A cable hose enters a robot's swinging arm under an arch and has to be held some way inside. This bracket carries its clamp.

- It is screwed to a flat pad, 60 x 32 mm, with two M8 threads 32 mm apart on the pad's long centre line, which runs along the arm, 10 mm beside the arm's own. Datum: a point 14 mm from the inner thread, between the two; x points inward.
- The clamp stands at x = 165. Its foot is 30 mm along x and 86 across, and two M6 screws, 66 mm apart, come down through it and reach 9 mm below it.
- Behind the pad's plane, at the clamp, the casting lies only 4 mm away.
- Hose and cables weigh about 2 kg here. Allow 100 N in any direction for hard stops.
- Oil mist and dust. 2,000 a year.

Pad and clamp lie in parallel planes, so a flat plate does it, laser-cut with no bends.

The thickness follows from the clamp screws. With 4 mm behind the plate there is no room for nuts, so the M6 threads go into the plate itself. At 6 mm they get six turns, and the screws stand out by 3, still clear of the casting.

The arm of the plate is 32 mm wide, like the pad. The worst section is at the inner M8 hole, where 23 mm remain. 100 N on a lever of 151 mm gives 15 N m there, or about 110 MPa. S355 bears that with a good margin for vibration, and the clamp moves by about 1 mm, which is just the room its screws have left.

Towards the clamp the plate widens to 88 mm, so that the foot is carried over its whole length. The change of width has a 40 mm radius, which keeps a notch out of the loaded arm. Paint keeps off rust.

The part in build123d (millimetres):

```python
"""Hose holder."""

import math
from collections import namedtuple
from itertools import pairwise
from types import SimpleNamespace as Sizes
from build123d import *

LEAD_IN = 0.5
GLAND_RAMP = (2, 30)
PITCH = {3: 0.5, 4: 0.7, 5: 0.8, 6: 1, 8: 1.25, 10: 1.5, 12: 1.75, 14: 1.5, 16: 2, 18: 1.5, 20: 1.5, 24: 2, 70: 2}
CLEAR = {3: 3.4, 4: 4.5, 5: 5.5, 6: 6.6, 8: 9, 10: 11, 12: 13.5, 16: 17.5, 24: 26}
COUNTERSINK = 2.24  # of the thread, ISO 10642
CLAMP = Sizes(bore=50, narrow=45, long=86, half=33, wide=30, screws=66)


def grid(place, xs, ys):
    return [place * Pos(x, y) for x in xs for y in ys]


def clamp_screws(places):
    return [p for place in places for p in grid(place, (0,), (-CLAMP.screws / 2, CLAMP.screws / 2))]


def outline(points):
    """A face inside points (x, y) or (x, y, corner radius)."""
    way = 1 if sum(a[0] * b[1] - a[1] * b[0] for a, b in pairwise([*points, points[0]])) > 0 else -1
    face = Face(Wire.make_polygon([p[:2] for p in points[::way]]))
    for x, y, radius in (p for p in points if len(p) > 2):
        face = face.fillet_2d(radius, [min(face.vertices(), key=lambda v: math.dist((v.X, v.Y), (x, y)))])
    return face


def disc(d):
    return Face(Wire.make_circle(d / 2))


def rod(d, z0, z1, places=(Location(),), mode=Mode.ADD):
    extrude([place * Pos(0, 0, z0) * disc(d) for place in places], z1 - z0, mode=mode)


def prism(sketch, z0, z1, place=Location(), mode=Mode.ADD):
    extrude(place * Pos(0, 0, z0) * sketch, z1 - z0, dir=place.z_axis.direction, mode=mode)


Cut = namedtuple("Cut", "name kind d depth places")
MOUTHS = {"seat": (LEAD_IN, 45), "gland": GLAND_RAMP}


def pilot_depth(cut):
    """How deep the drill before a tap goes at its full diameter."""
    return cut.depth + (3 * PITCH[cut.d] if cut.kind == "tap" else 0)


def pilot_size(cut):
    if cut.kind == "sink":
        return CLEAR[cut.d]
    return round(cut.d - PITCH[cut.d] + 0.01, 1) if cut.kind == "tap" else cut.d - (0.2 if cut.d <= 13 else 0.5) if cut.kind == "ream" else cut.d


def machine(*cuts):
    tools = []
    for cut in cuts:
        r, pilot, deep = cut.d / 2, pilot_size(cut) / 2, pilot_depth(cut)
        if cut.kind == "face":
            profile = [(0, cut.depth), (r, cut.depth), (r, 0), (0, 0)]
        elif cut.kind in MOUTHS:
            long, angle = MOUTHS[cut.kind]
            profile = [(0, 0), (r + long * math.tan(math.radians(angle)), 0), (r, -long), (r, -cut.depth), (0, -cut.depth)]
        elif cut.kind == "spot":
            profile = [(0, 0), (r, 0), (r, -cut.depth), (0, -cut.depth)]
        elif cut.kind == "sink":
            profile = [(0, 0), (r * COUNTERSINK, 0), (pilot, pilot - r * COUNTERSINK), (pilot, -deep), (0, -deep)]
        else:
            step = [(pilot, -cut.depth), (pilot, -deep)] if cut.kind == "tap" else [(pilot, -deep)] if cut.kind == "ream" else []
            profile = [(0, 0), (r, 0), (r, -cut.depth), *step, (0, -deep - 0.6 * pilot)]
        tool = Solid.revolve(Plane.XZ * outline(profile), 360, Axis.Z)
        tools += [place * tool for place in cut.places]
    if tools:
        add(tools, mode=Mode.SUBTRACT)


HOLDER_SCREWS = grid(Location(), (-18, 14), (0,))
ARM_CLAMPS, HOLDER_CLAMP = [Pos(0, 96, 6), Pos(0, 0, 6)], Pos(165, 0, 6)
ARM_BRACKET_TAPS, HOLDER_TAPS = ([Cut("hose clamp", "tap", 6, 9, clamp_screws([place]))] for place in (ARM_CLAMPS[0], HOLDER_CLAMP))

reach = HOLDER_CLAMP.position.X
half = [(-32, -16, 10), (reach - 70, -16, 40), (reach - 15, -44, 10), (reach + 15, -44, 6)]
with BuildPart() as holder:
    prism(outline(half + [(x, -y, r) for x, y, r in half[::-1]]), 0, 6)
    rod(CLEAR[8], 0, 6, HOLDER_SCREWS, Mode.SUBTRACT)
    machine(*HOLDER_TAPS)

result = holder.part
```
